- Job: end a drawer's travel positively, yet let a finger free it, and let it back in with no help.
- Datum: contact face with the stop y = 0 (rear positive), drawer floor z = 0, part's middle x = 0.
- Stop: a fixed lug 1.2 mm thick, underside at z = 6.9, or down to 6.2 when the drawer tips. It covers x = -4 to 6 and lies ahead of y = 0 at full travel.
- Fixing on the drawer: M3 post, 4.2 across and 3 high, at y = 45; 3 mm peg, 0.6 high, at y = 55. The drawer ends at y = 62.5.
- A rolled edge stands beside it at x = 5.3.
- At full travel fingers reach only what lies ahead of y = -12.
- Load 50 N along y. 8,000 a year.

A springy arm in acetal needs no pivot or separate spring. It is 9 mm wide and rises from a foot on the post to a barb at y = 0. The barb's top is at z = 8.3, so it overlaps the lug's underside by 1.4 mm and meets its whole thickness.

The lug pushes about 6.3 mm above the middle of the arm's root, so a pull lifts the barb instead of letting it slip under. At the root, 2.4 mm thick, that gives 50 x 6.3 / (9 x 2.4² / 6) = 36 MPa.

The arm runs on to y = -27 as a pad, 15 mm of it within reach. Pressing it lowers the barb. A ramp behind the barb presses the lever down by itself as the drawer goes back in.

The foot is 3.1 mm thick on a 3 mm post, so the screw clamps it without crushing it, and the peg stops it turning. The mould parts along the underside and needs no slide.

The model, in CadQuery:

```python
"""Stop lever. Its barb meets the guide's lug, and the pull lifts it home. A finger on the pad frees the drawer; the ramp lets it back in."""

import cadquery as cq

T = 1
T_PLATE = 1.2
CORNER_R = 2
POST_HOLE = 4.2
BASE_Z = T_PLATE - T  # underside of the housing's floor, on which the drawer slides
GUIDE_Z = 9.1
DRAWER_Z = BASE_Z + T
FLOOR = DRAWER_Z + T
PLAY = 0.7  # beside and over the drawer's sides, before the powder coat
DRAWER_SIDE = GUIDE_Z - PLAY
STOP_W, STOP_T, STOP_PAD, STOP_ARM, STOP_FOOT = 9, 2.4, 27, 40, 19
STOP_TOP, STOP_BARB, STOP_LEAD, STOP_TIP_T = DRAWER_SIDE + 0.2 - FLOOR, 1.9, 0.7, 0.9  # it catches the lug by 1.4
STOP_SEAT = 3.1
STOP_SCREW_Y = 45
STOP_PEG_Y = 55
DRAFT = 1
PEG_D = 3
STOP_UNDERSIDE = [(-STOP_PAD, STOP_TOP - STOP_LEAD - STOP_TIP_T), (0, STOP_TOP - STOP_T), (STOP_ARM, 0), (STOP_ARM + STOP_FOOT, 0)]

heel, barb = STOP_ARM + STOP_FOOT, STOP_TOP + STOP_BARB
outline = cq.Sketch().rect(STOP_W, heel + STOP_PAD).vertices().fillet(CORNER_R).reset()
blank = (
    cq.Workplane("XY", origin=(0, (heel - STOP_PAD) / 2, 0))
    .placeSketch(outline)
    .extrude(barb, taper=DRAFT)
)
lever = (
    cq.Workplane("YZ")
    .polyline([
        *STOP_UNDERSIDE, (heel, STOP_SEAT), (STOP_ARM + 1, STOP_SEAT), (STOP_ARM, STOP_T), (9, STOP_TOP - 0.7), (2, barb), (0, barb),
        (0, STOP_TOP), (5 - STOP_PAD, STOP_TOP), (-STOP_PAD, STOP_TOP - STOP_LEAD),
    ])
    .close()
    .extrude(STOP_W / 2, both=True)
    .intersect(blank)
)
for y, d in ((STOP_SCREW_Y, POST_HOLE), (STOP_PEG_Y, PEG_D)):
    lever = lever.cut(cq.Solid.makeCone(d / 2 + 0.15, d / 2 + 0.2, STOP_SEAT, pnt=cq.Vector(0, y, 0)))

result = lever
```
